The middle body of a 25 mm gearbox, clamped between two end plates; 40,000 a year. Positions are from its front end face and the output axis.
- Length 16 mm. Front plate's spigot 22.98 mm across, rear plate's 22.85 mm, both 0.8 mm high.
- It carries the output shaft's inner bush: body 4.5 mm across and 2 mm long, 6 mm flange toward the front, seated 5.2 mm deep. Load up to 60 N sideways at stall. This bush must line up with one in the front plate.
- Two 2 mm gear pins pass at (5.37, 3.10) and (5.72, -3.29). On the second turns a 5.1 mm pinion that must reach the front chamber; its 9.3 mm wheel starts 7.6 mm deep. The gear on the first starts 7.25 mm deep.
- Two M2 screws pass at (0, 8.5) and (0, -8.5).
- Grease inside.

The bush has to hang in the middle of the tube, so a cross wall carries it, from 5.2 to 7.2 mm deep. The 2 mm thickness matches the bush and stays 0.05 mm short of the nearest gear. At 60 N the seat sees 60 / (4.5 x 2) = 6.7 MPa, little for zinc.

A 5.8 mm window lets the pinion through with about 0.35 mm all round and leaves 1.45 mm of metal to the bush seat. The other pin gets a 2.05 mm hole, which steadies it in mid-length. The M2 screws pass through 2.4 mm holes.

Die casting gives the tube, the wall and two open chambers in one shot. The wall round the chambers is only 1 mm, 25 mm outside and 23 mm inside, so the casting carries stock and is turned and bored from both ends. Front bore and bush seat are cut in one chucking: the spigot's 0.02 mm of play then lines up the two output bushes.

CAD program (build123d, mm):

```python
"""Gear housing. z runs from the front plate's outer face toward the rear; the housing's front end face is at z = 4."""

from math import acos, cos, degrees, radians, sin
from build123d import *

BOX_D, BOX_L, BOX_BORE = 25, 23, 23
FACE_PCD = 17  # pitch circle of the two M2 screws
FRONT_T, REAR_T = 4, 3  # thickness of the front and rear plates
REAR_Z = BOX_L - REAR_T
WALL_Z, WALL_T = 9.2, 2  # cross wall of the housing
WINDOW_D = 5.8  # passes the last pinion
M2_CLEAR = 2.4
PIN_SLIP = 2.05
INNER_BUSH_D = 4.5
LEAD_IN = 0.2
PIN_A_R, PIN_B_R, PIN_GAP, PIN_A_ANGLE = 6.2, 6.6, 6.4, 30
PIN_B_ANGLE = PIN_A_ANGLE - degrees(acos((PIN_A_R**2 + PIN_B_R**2 - PIN_GAP**2) / (2 * PIN_A_R * PIN_B_R)))
PIN_A = (PIN_A_R * cos(radians(PIN_A_ANGLE)), PIN_A_R * sin(radians(PIN_A_ANGLE)))
PIN_B = (PIN_B_R * cos(radians(PIN_B_ANGLE)), PIN_B_R * sin(radians(PIN_B_ANGLE)))


def polar(r, angle):
    return r * cos(radians(angle)), r * sin(radians(angle))


def half_section(*points):
    """A closed outline of (radius, z), to be revolved about z. A third figure rounds that corner."""
    with BuildSketch(Plane.XZ) as section:
        Polygon(*[p[:2] for p in points], align=None)
        for r, z, radius in (p for p in points if len(p) == 3):
            fillet(section.vertices().sort_by_distance((r, z, 0))[0], radius)
    return section.sketch


CASE_HOLES = [polar(FACE_PCD / 2, a) for a in (90, 270)]

r, bore, edge = BOX_D / 2, BOX_BORE / 2, 0.15
with BuildPart() as housing:
    revolve(half_section((0, WALL_Z), (bore, WALL_Z, 0.2), (bore, FRONT_T + edge), (bore + edge, FRONT_T), (r - edge, FRONT_T), (r, FRONT_T + edge), (r, REAR_Z - edge), (r - edge, REAR_Z),
                         (bore + edge, REAR_Z), (bore, REAR_Z - edge), (bore, WALL_Z + WALL_T, 0.2), (0, WALL_Z + WALL_T)), Axis.Z)
    for at, d in (((0, 0), INNER_BUSH_D), (PIN_A, PIN_SLIP)):
        with Locations(Pos(*at, WALL_Z) * Rot(X=180)):
            CounterSinkHole(d / 2, d / 2 + LEAD_IN, counter_sink_angle=90)
    with BuildSketch(Plane.XY.offset(WALL_Z)):
        with Locations(PIN_B):
            Circle(WINDOW_D / 2)
        with Locations(*CASE_HOLES):
            Circle(M2_CLEAR / 2)
    extrude(amount=WALL_T, mode=Mode.SUBTRACT)

result = housing.part
```
